Design the piece that holds a ducted thruster upright over the deck of an underwater robot.

Datum: the thruster's mounting face, on its centreline, at the deck's top.

- The face has four M3 threads, 6 deep, on a 19 mm square centred 28 above the deck. The thrust line is vertical, 54 in front.
- Thrust reaches 47 N, up or down.
- The deck is 8 mm HDPE and may be drilled. A round opening for the thruster comes within 2 mm of the face's plane.
- Tools reach the deck's underside only from 16 behind the face, and up to 34 either side of the centreline.
- A cover lies 57 above the deck, foam stands 48 to one side, and 62 behind is the robot's middle.
- Sea water; 120 a year.

Thrust acts 54 in front of the face, so the bracket mostly works in bending. An angle with side ribs answers that, and PA12 powder printing makes it in one piece that cannot rust.

The upright is 38 wide, 6 thick and 44 high. At 47 N it sees 47 × 57 / 228 mm³ = 12 MPa, even without its ribs. Two triangular ribs, 3 thick, run along its edges down to the foot and leave the middle open for the M3 screws. The four 3.4 holes match the 19 mm square.

The foot is 62 by 30 and 6 thick. Its two M5 holes sit 20 behind the face, where the nuts can be reached, and 24 to each side, so that the heads clear the ribs. Upward thrust is the worse case: the foot tips on its rear edge, and the bolts share 47 × 84 / 10 = 395 N. Washers spread that over the HDPE at under 4 MPa.

The part in FreeCAD (millimetres):

```python
"""Thruster bracket. Holds a deck thruster by its pad: the pad's face is y = 0, the deck z = 0."""

import FreeCAD as App
import Part
from FreeCAD import Vector

SIDES = (-1, 1)
CLEAR = {3: 3.4, 4: 4.5, 5: 5.5, 8: 9, 10: 10.2}  # clearance holes
PLATE_T = 8
FLOAT_R = 4
DECK_THRUSTER = (172, 116, 36)
PAD_HOLES = 19
BRACKET_W, BRACKET_T, BRACKET_H, BRACKET_FOOT, BRACKET_BOLTS, BRACKET_RIB = 38, 6, 44, (62, 30), (24, 20), 3

middle = DECK_THRUSTER[2] - PLATE_T

foot = Part.makeBox(*BRACKET_FOOT, BRACKET_T, Vector(-BRACKET_FOOT[0] / 2, -BRACKET_FOOT[1], 0))
foot = foot.makeFillet(FLOAT_R, [e for e in foot.Edges if e.BoundBox.ZLength > BRACKET_T / 2])
plate = Part.makeBox(BRACKET_W, BRACKET_T, BRACKET_H, Vector(-BRACKET_W / 2, -BRACKET_T, 0))

ribs = []
for x in (-BRACKET_W / 2, BRACKET_W / 2 - BRACKET_RIB):
    points = [
        Vector(x, -BRACKET_T, BRACKET_H),
        Vector(x, -BRACKET_FOOT[1], BRACKET_T),
        Vector(x, -BRACKET_T, BRACKET_T),
    ]
    profile = Part.Face(Part.makePolygon(points + points[:1]))
    ribs.append(profile.extrude(Vector(BRACKET_RIB, 0, 0)))

bracket = foot.multiFuse([plate] + ribs).removeSplitter()

holes = []
for s in SIDES:
    holes.append(Part.makeCylinder(CLEAR[5] / 2, BRACKET_T + 2, Vector(s * BRACKET_BOLTS[0], -BRACKET_BOLTS[1], -1)))
for sx in SIDES:
    for sz in SIDES:
        start = Vector(sx * PAD_HOLES / 2, 1, middle + sz * PAD_HOLES / 2)
        holes.append(Part.makeCylinder(CLEAR[3] / 2, BRACKET_T + 2, start, Vector(0, -1, 0)))

result = bracket.cut(holes)
Part.show(result)
```
